Design the upper frame that keeps a tall battery pack upright beside a drone's hub. Measure from the hub's centre, x outward, on top of the hub's upper plate, which ends at x 240.

1. Surround a pack of 174 x 110 mm, centred at x 338, that is lifted in and out from above at every landing.
2. Fix to the hub by four M4 screws: x 212.7, y ±53.5 and x 173.9, y ±37.4.
3. Rest on four 7 mm posts with M3 screws at x 378 and 431, y ±61.
4. Hold a battery socket at x 214: its body is 15.2 x 29.2 mm, the long side across x, with M3 screws at y ±21.
5. Resist the 6.3 kg pack's sideways push in turns, and spray and sun.
6. 300 are needed a year.

The floor below bears the pack's weight; this frame only steadies it and holds the socket. Phenolic laminate 3 mm thick is enough for that, and it insulates round the battery contacts. It is routed from sheet, so every inside corner has a radius.

The bay is 176 x 112 mm, 1 mm larger than the pack on each side, so the pack drops in yet cannot lean far. It starts at x 250, which keeps the pack 11 mm from the hub plate. Rails 10 mm wide run round the other three sides, just enough to leave 3.3 mm beside each post's screw hole.

The inner end stays broad, because the hub screws and the socket share it. The socket's window is 16 x 30 mm, 0.4 mm clear all round. A further slot, 26 x 12 mm, lies at x 185.

CAD program (CadQuery, mm):

```python
"""Tray frame. Its bay takes a 14S 20 Ah pack of 174 x 110."""

import math
import cadquery as cq

CLEAR = {3: 3.4, 4: 4.5, 5: 5.5, 6: 6.6}


def polar(r, angle):
    return r * math.cos(math.radians(angle)), r * math.sin(math.radians(angle))


def turned(points, angle):
    c, s = polar(1, angle)
    return [(x * c - y * s, x * s + y * c) for x, y in points]


ARM_ANGLES = [22.5 + 45 * k for k in range(8)]
PLATE_T = 3
JOINT_R = 257
LOBES = [(x, y) for x in (-40, -82) for y in (-32, 32)]
TRAY_IN, TRAY_OUT, TRAY_HALF, TRAY_RAIL, BAY_FROM = 166, 436, 66, 10, 250
TRAY_POSTS = [(x, y) for x in (378, 431) for y in (-61, 61)]
PLUG_X = 214
PLUG_SCREW = 21
PLUG_WINDOW = (16, 30)
FRAME_SLOT = (185, 26, 12)
BLOCK_HOLES = [p for a in ARM_ANGLES for p in turned([(JOINT_R + x, y) for x, y in LOBES], a)]
TRAY_HOLES = [(x, y) for x, y in BLOCK_HOLES if x > TRAY_IN and abs(y) < TRAY_HALF]


def plate(x0, x1, width, r):
    return (
        cq.Workplane("XY")
        .center((x0 + x1) / 2, 0)
        .rect(x1 - x0, width)
        .extrude(PLATE_T)
        .edges("|Z")
        .fillet(r)
    )


def plug_window(x):
    w, h = PLUG_WINDOW
    return plate(x - w / 2, x + w / 2, h, 3)


frame_slot = cq.Workplane("XY").center(FRAME_SLOT[0], 0).slot2D(*FRAME_SLOT[1:]).extrude(PLATE_T)

result = (
    plate(TRAY_IN, TRAY_OUT, 2 * TRAY_HALF, 4)
    .cut(plate(BAY_FROM, TRAY_OUT - TRAY_RAIL, 2 * (TRAY_HALF - TRAY_RAIL), 3))
    .cut(plug_window(PLUG_X))
    .cut(frame_slot)
    .faces(">Z")
    .workplane(origin=(0, 0, PLATE_T))
    .pushPoints(TRAY_HOLES)
    .hole(CLEAR[4])
    .pushPoints(TRAY_POSTS + [(PLUG_X, -PLUG_SCREW), (PLUG_X, PLUG_SCREW)])
    .hole(CLEAR[3])
)
```
